A wooden toy robot walks on two legs and tows a rigidly attached cart. It stands on one foot and both cart wheels at a time.

- Crank pin: 2.5 mm journal, 3.25 mm long, circling at 4.5 mm radius, 128 rpm.
- Fixed guide rod, 2.5 mm: 40 mm above and 2 mm behind the crankshaft. It steers the leg's upper part.
- Foot stroke at least 11 mm.
- A gear of 13 mm radius on the crankshaft must clear the table by 3 mm.
- Cart axle: 94 mm behind and 9.2 mm above the crankshaft; wheels 31 mm diameter, 24.5 mm from the middle. The legs run 22.3 mm from the middle.
- Centre of mass: 46 mm ahead of the axle. It must stay inside the three contacts throughout the step.
- The body leans back 6 to 9 degrees, and the cart with it. The places of the guide rod and the cart axle are given for the body upright, before it leans.
- Held leg: 11.3 N at the pin.
- 40,000 a year.

The sole is the hard part. The contact line from foot to opposite wheel has to cross the middle more than 46 mm ahead of the axle. Because the body leans back, a square sole would rest on its heel, about 84 mm ahead of the axle, and the crossing would be at 84 × 24.5 / 46.8 = 44 mm. The robot would tip. An arc of 45 mm radius, lowest at the toe and about 2 mm higher at the heel, rolls the contact forward and moves the crossing to 50 mm.

The sole lies 17.5 mm below the pin. That gives a stroke of 9 × 57.5 / 40 = 12.9 mm and keeps the gear nearly 4 mm off the table.

I laser cut the leg from 2.5 mm plywood, 13.5 mm wide. The pin hole is 2.7 mm. The guide slot is 2.7 × 13.5 mm: the rod travels 9 mm in it and stays about 1 mm from each end.

CAD program (FreeCAD, mm):

```python
"""Leg. The origin is the crank pin."""

import FreeCAD as App
import Part
from FreeCAD import Vector

PLY = 2.5
CORNER = 1
ROD_D = 2.5
RUN_HOLE = ROD_D + 0.2  # a rod turns in the bare, waxed wood, at 0.1 MPa and 0.02 m/s
GUIDE_W = 40
LEG_WIDTH, LEG_TOP, LEG_SOLE = 13.5, 51, 17.5
SOLE_R, SOLE_AHEAD = 45, 7  # one arc for both feet, lowest at the toe: the robot rolls onto it and stays on one foot and both wheels
SLOT_L = 13.5

# straight sides and a round top
side = LEG_WIDTH / 2
shoulder = LEG_TOP - side
top_left, top_right = Vector(-side, shoulder, 0), Vector(side, shoulder, 0)
bottom_left, bottom_right = Vector(-side, -LEG_SOLE, 0), Vector(side, -LEG_SOLE, 0)
outline = Part.Wire([
    Part.LineSegment(top_left, bottom_left).toShape(),
    Part.LineSegment(bottom_left, bottom_right).toShape(),
    Part.LineSegment(bottom_right, top_right).toShape(),
    Part.Arc(top_right, Vector(0, LEG_TOP, 0), top_left).toShape(),
])
leg = Part.Face(outline).extrude(Vector(0, 0, PLY))

# the sole and its two rounded corners
leg = leg.common(Part.makeCylinder(SOLE_R, PLY, Vector(-SOLE_AHEAD, SOLE_R - LEG_SOLE, 0)))
corners = [e for e in leg.Edges if abs(e.Length - PLY) < 1e-4 and e.CenterOfMass.y < 0]
leg = leg.makeFillet(CORNER, corners)

# the crank pin's hole and the guide's slot
hole = Part.makeCylinder(RUN_HOLE / 2, PLY + 2, Vector(0, 0, -1))
slot = Part.makeBox(RUN_HOLE, SLOT_L, PLY + 2, Vector(-RUN_HOLE / 2, GUIDE_W - SLOT_L / 2, -1))
leg = leg.cut(hole).cut(slot)

result = leg
Part.show(result)
```
